A 4 mm shelf on a machine stand carries a drive motor and its batteries. One edge of the shelf needs a support that reaches out from a post.

- The post is a 25 mm square aluminium 6063 tube. The support starts on its face and may stay there for good. Its far end stands free.
- The shelf's edge runs 255 mm out from the post's face and should be backed all the way.
- The shelf is screwed down from above with two M4 screws, 35 and 235 mm from the post, on the support's centre line.
- The drive belt pulls the shelf upward with up to 0.6 kN, 55 mm from the post. Count all of it on this support.
- Required per year: one.

This is a cantilever whose main load pulls up, not down. At the post's face the moment is 600 × 55 = 33 N m. A 25 × 25 × 2 tube in 6063-T6 with 1,308 mm³ sees 25 MPa there. The weld leaves the alloy about 65 MPa, so the post's own section will do, sawn square to 255 mm.

The shelf is screwed from above, where nobody can hold a nut inside the tube. Two M4 rivet nuts go into the top wall at 35 and 235 mm, in 6 mm holes countersunk so that the shelf lies flat. They are drilled after welding, so that they match the shelf. The outer end stays open, so the tube needs no vent.

CAD program (CadQuery, mm):

```python
"""Shelf beam."""

import cadquery as cq

TUBE, TUBE_WALL = 25, 2
X_POST = -80
SHELF_LENGTH = 255
SHELF_BEAM_SCREWS = (-20, 180)
RIVET_NUT_D = 6
RIVET_NUT_HEAD = 7

inside = TUBE - 2 * TUBE_WALL

result = (
    cq.Workplane("YZ")
    .rect(TUBE, TUBE)
    .rect(inside, inside)
    .extrude(SHELF_LENGTH)
    .faces(">Z")
    .workplane(origin=(0, 0, 0))
    .pushPoints([(x - X_POST - TUBE, 0) for x in SHELF_BEAM_SCREWS])
    .cskHole(RIVET_NUT_D, RIVET_NUT_HEAD, 90, depth=TUBE_WALL)
)
```
